We need the lower disc of a fan wheel that moves air through a ceiling filter unit day and night. It joins the blades to the motor.

The motor's rotor is 92 mm across and stands up through the disc. Its flange, 130 mm across, lies underneath, with four M4 threads on a 112 mm circle. The motor draws at most 170 W, normally at 1,500 rpm; top speed is 1,800 rpm.

Seven blades of 1.5 mm aluminium 5052 stand on the disc at equal angles. Each follows an arc of 200 mm radius, whose centre is 115 mm from the wheel's axis, and ends 152 mm from that axis. Two tabs, 4 mm wide and 1.5 mm long, point down from it. Seen from above, they lie 25 and 44 degrees counter-clockwise from the line to the axis, measured at the arc's centre.

The air is at 5 to 40 °C. Quantity: 3,000 a year.

Nothing here needs a bend, so the disc is a flat laser blank. I take 1.5 mm 5052, the blades' own alloy and thickness, so that they weld together well. The tabs then end flush with the underside.

The 92.3 mm bore centres the disc on the rotor with 0.15 mm of radial play. The four screw holes are 4.5 mm and have 0.25 mm, so the bore decides the position and the screws only clamp. Torque is at most 170 W / 157 rad/s = 1.1 Nm, which puts about 5 N on each screw at 56 mm radius.

Fourteen slots of 1.8 x 4.3 mm place the blades, with 0.3 mm of play for the tabs. They lie 107 and 142 mm from the axis, well outside the motor's flange, so the welds underneath don't touch it.

The disc is 310 mm across. That leaves a rim of about 2.5 mm beyond the blades for the welds at their tips.

CAD program (build123d, mm):

```python
"""Impeller backplate."""

from math import cos, radians, sin
from build123d import *

SHEET = 1.5
CLEAR = {3: 3.4, 4: 4.5, 5: 5.5, 6: 6.6}
FOOT_L = 1210
TOE = 2.5
LENGTH = FOOT_L - 2 * TOE
ROTOR_D = 92
HUB_PCD = 112
WHEEL_D = 310
BLADES = 7
BLADE_R = 200
BLADE_CENTRE = 115
BLADE_FROM = 20
TAB_W = 4
FOOT_TABS = (5, 24)


def corners(x, y):
    return [(x, y), (-x, y), (-x, -y), (x, -y)]


def bolt_circle(d):
    return corners(d / 2 * cos(radians(45)), d / 2 * sin(radians(45)))


BLADE_PLACES = [Rot(0, 0, 360 * k / BLADES) * Pos(-BLADE_CENTRE, 0) * Rot(0, 0, BLADE_FROM) for k in range(BLADES)]


def pierce(places, d):
    """Upright holes through the piece that is being built."""
    with Locations(*places):
        Cylinder(d / 2, LENGTH, mode=Mode.SUBTRACT)


def tab_places(*angles):
    return [at * Rot(0, 0, a) * Pos(BLADE_R, 0) for at in BLADE_PLACES for a in angles]


with BuildPart() as plate:
    with BuildSketch():
        Circle(WHEEL_D / 2)
        with Locations(*tab_places(*FOOT_TABS)):
            Rectangle(SHEET + 0.3, TAB_W + 0.3, mode=Mode.SUBTRACT)
    extrude(amount=SHEET)
    pierce([(0, 0)], ROTOR_D + 0.3)
    pierce(bolt_circle(HUB_PCD), CLEAR[4])

result = plate.part
```
